One lid closes a bin with three buckets. Heights are from the bin's top face; x and y from its middle, y to the rear.

- The top face is 460 x 250 mm, corners 38 mm. Corner lips 3 mm high stand 3.5 mm inside its edge; bucket collars rise 2 mm.
- Hinge pin: 5 mm, at y 151, height 5, on a fixed housing 146 mm wide whose rear wall is at y 146.6. The lid must stop against that wall at 105° open.
- A damper, 16 mm round with flats 12 mm apart, lies on the pin from x −76.5 to −50.5 and turns with the lid.
- A crank 10 mm wide lifts the lid at x 0, y 131, height 4; at worst with 365 N, when the lid is caught about 37° open.
- A spring presses up behind the pin, 9 mm above its axis, at x 55.
- Three stickers, 72 x 30 mm, go inside at a pitch of 148 mm.
- Weight moment about the pin: at most 0.7 N m.
- 60,000 a year.

The weight limit favours a thin ribbed tray, so I mould it in polypropylene: a 3 mm panel with a 2.5 mm skirt, 17 mm high in all. It weighs about 0.4 kg, centred 140 mm from the pin, which makes 0.55 N m.

A flat panel this size warps easily. An inner wall and short 1.5 mm ribs to the skirt stiffen it. The skirt drops round the corner lips, which centre the lid.

At the rear a hood 153 mm wide reaches over the housing. Its right cheek turns on the pin. The left cheek and two rings have a flatted bore, so the damper must turn with the lid. The hood ends 25 mm behind the pin, and its tail edge meets the housing's wall at 105°.

A frame and ribs stiffen the panel near the hinge, and a cross rib lies on the crank. A smooth recessed band takes the three stickers.

The model, in CadQuery:

```python
"""Lid."""

import cadquery as cq

WIDTH = 460
DEPTH = 250
CORNER = 38
WALL, RIB, ROOT, DRAFT, RIB_DRAFT = 2.5, 1.5, 0.7, 1, 0.5
PLAY = 0.2  # in loose fits
KNUCKLE_T = 3
HINGE_Y = 151
HINGE_UP = 5
PIN_D = 5
PIN_HOLE = 5.3
DAMPER_D = 16
DAMPER_FLATS = 12
DAMPER_L = 26
RING_R = 10.5
LID_H = 17
LID_EDGE = 3
INNER_W, INNER_D, INNER_R, INNER_Z, INNER_T = 419, 202, 14, 7.5, 1.8
LID_RIB_Z, LID_RIB_FLAT, LID_RIB_X, LID_RIB_Y = 3.3, 9, (-195, -114, 0, 114, 195), (-79, 0, 79)
FRAME_W, FRAME_Y, FRAME_R, FRAME_Z, HOOD_W, HOOD_Y, HOOD_RIB_END = 108, 82, 8, 4, 153, 111, 135
PANEL = 3
TAIL, TAIL_Z, TAIL_ROUND, TAIL_RIB_Z, TOE_RIB_X, HOOD_RIB_X, LOBE_W, LOBE_H = 25, 7, 5, 10, 8, 35, 32, 4
LABEL_W, LABEL_H, LABEL_R, LABEL_T, LABEL_Y = 72, 30, 3, 0.2, 43
PITCH = 148
TOE_Y = -20
PANEL_Z = LID_H - PANEL


def block(w, d, r, z0, z1, lean=DRAFT, x=0, y=0):
    """w by d at z0 with corners r; it narrows toward z1, or widens if the lean is negative."""
    start = cq.Plane(origin=(x, y, z0), xDir=(1, 0, 0), normal=(0, 0, z1 - z0))
    outline = cq.Sketch().rect(w, d)
    if r:
        outline = outline.vertices().fillet(r)
    return cq.Workplane(start).placeSketch(outline).extrude(abs(z1 - z0), taper=lean)


def plan(inset, z0, z1, lean=DRAFT):
    """A block with the bin's outline, less an inset."""
    return block(WIDTH - 2 * inset, DEPTH - 2 * inset, CORNER - inset, z0, z1, lean)


def drafted(outline, thick, root, tip):
    """An outline on the YZ plane made solid, so thick at the height of its root and thinner toward its tip."""
    return outline.extrude(thick, both=True).intersect(block(thick, 2 * WIDTH, 0, root, tip, RIB_DRAFT))


def rib(points, thick, root):
    """A drafted rib on the YZ plane, so thick at the height of its root."""
    tip = max((z for _, z in points), key=lambda z: abs(z - root))
    return drafted(cq.Workplane("YZ").polyline(points).close(), thick, root, tip)


def hood(inset):
    """The part of the lid that reaches back over the hinge, less an inset."""
    top = LID_H - inset * PANEL / WALL
    return (
        block(HOOD_W - 2 * inset * KNUCKLE_T / WALL, HINGE_Y + TAIL - HOOD_Y - 2 * inset, 0, 0, top, RIB_DRAFT,
              y=(HOOD_Y + HINGE_Y + TAIL) / 2)
        .faces(">Z").edges(">Y").fillet(TAIL_ROUND - inset)
    )


rows = ((180, DEPTH, INNER_D, LID_RIB_X), (0, DEPTH, INNER_D, [x for x in LID_RIB_X if x]), (90, WIDTH, INNER_W, LID_RIB_Y), (270, WIDTH, INNER_W, LID_RIB_Y))
hood_rib = [(HOOD_Y + 1, PANEL_Z), (HOOD_Y + 1, FRAME_Z), (HOOD_RIB_END, FRAME_Z), (HOOD_RIB_END + TAIL_RIB_Z - FRAME_Z, TAIL_RIB_Z),
            (HINGE_Y + TAIL - 1, TAIL_RIB_Z), (HINGE_Y + TAIL - WALL, PANEL_Z)]

inner = block(INNER_W, INNER_D, INNER_R, PANEL_Z, INNER_Z).cut(
    block(INNER_W - 2 * INNER_T, INNER_D - 2 * INNER_T, INNER_R - INNER_T, PANEL_Z, INNER_Z, -DRAFT)
)

# stiffens the panel at the hinge
frame = block(FRAME_W, 2 * (HOOD_Y - FRAME_Y), FRAME_R, LID_H - 1, FRAME_Z, y=HOOD_Y).cut(
    block(FRAME_W - 2 * INNER_T, 2 * (HOOD_Y - FRAME_Y - INNER_T), FRAME_R - INNER_T, LID_H - 1, FRAME_Z, -DRAFT, y=HOOD_Y)
)

lid = (
    plan(0, 0, LID_H)
    .faces(">Z").edges().fillet(LID_EDGE)
    .cut(plan(WALL, 0, PANEL_Z))
    .union(inner)
    .edges().filter(lambda e: abs(e.Center().z - PANEL_Z) < 0.01).fillet(ROOT)
    .cut(block(FRAME_W - INNER_T, INNER_D / 2, 0, PANEL_Z, 0, 0, y=INNER_D / 2))
    .union(frame)
    .union(hood(0))
    .cut(hood(WALL))
    .cut(block(HOOD_W - 2 * KNUCKLE_T, TAIL, 0, 0, TAIL_Z, RIB_DRAFT, y=HINGE_Y + TAIL))  # the tail's edge is the lid's stop
)

# lobes deepen the cheeks at the pin
lobe = rib([(-LOBE_W / 2, 0), (-PIN_D, -LOBE_H), (PIN_D, -LOBE_H), (LOBE_W / 2, 0)], KNUCKLE_T, 0)
for side in (-1, 1):
    lid = lid.union(lobe.translate((side * (HOOD_W - KNUCKLE_T) / 2, HINGE_Y, 0)))

# clears the buckets
lid = lid.cut(
    rib([(HOOD_Y - 1, 0), (HOOD_Y - 1, FRAME_Z), (HOOD_Y + WALL + PLAY, FRAME_Z), (DEPTH / 2 - WALL - PLAY, 0)], HOOD_W + 2, 0)
)

# ribs from the skirt to the inner wall
for turn, outer, wall, places in rows:
    near, far = (wall - INNER_T) / 2, (outer - WALL) / 2
    skirt_rib = rib([(near, PANEL_Z), (near, INNER_Z + PLAY), (far - LID_RIB_FLAT, LID_RIB_Z), (far, LID_RIB_Z), (far, PANEL_Z)], RIB, PANEL_Z)
    for along in places:
        lid = lid.union(skirt_rib.translate((along, 0, 0)).rotate((0, 0, 0), (0, 0, 1), turn))

# ribs under the hood
for x in (TOE_RIB_X, HOOD_RIB_X, (FRAME_W - INNER_T) / 2):
    for side in (-1, 1):
        lid = lid.union(rib(hood_rib, RIB, PANEL_Z).translate((side * x, 0, 0)))
lid = lid.union(block(2 * HOOD_RIB_X, INNER_T, 0, PANEL_Z, FRAME_Z, RIB_DRAFT, y=HINGE_Y + TOE_Y))  # lies on the crank

# rings that hold the damper
ring = drafted(
    cq.Workplane("YZ")
    .moveTo(-RING_R, PANEL_Z)
    .lineTo(-RING_R, HINGE_UP)
    .threePointArc((0, HINGE_UP - RING_R), (RING_R, HINGE_UP))
    .lineTo(RING_R, PANEL_Z)
    .close(),
    WALL, PANEL_Z, HINGE_UP - RING_R - 1,
)
for x in ((FRAME_W - INNER_T) / 2, (FRAME_W + HOOD_W - INNER_T - KNUCKLE_T) / 4):
    lid = lid.union(ring.translate((-x, HINGE_Y, 0)))

# a round with two flats
damper = (
    cq.Workplane("YZ", origin=(-HOOD_W / 2 - 1, HINGE_Y, HINGE_UP))
    .placeSketch(cq.Sketch().circle((DAMPER_D + PLAY) / 2).rect(2 * (DAMPER_D + PLAY), DAMPER_FLATS + PLAY, mode="i"))
    .extrude(DAMPER_L + 1)
)
pin = cq.Workplane("YZ", origin=(0, HINGE_Y, HINGE_UP)).circle(PIN_HOLE / 2).extrude(HOOD_W, both=True)

lid = (
    lid.cut(damper)
    .cut(block(2 * PITCH + LABEL_W + 1, LABEL_H + 1, LABEL_R, PANEL_Z, PANEL_Z + LABEL_T, 0, y=LABEL_Y))  # smooth band in the grain
    .cut(pin)
)

result = lid
```
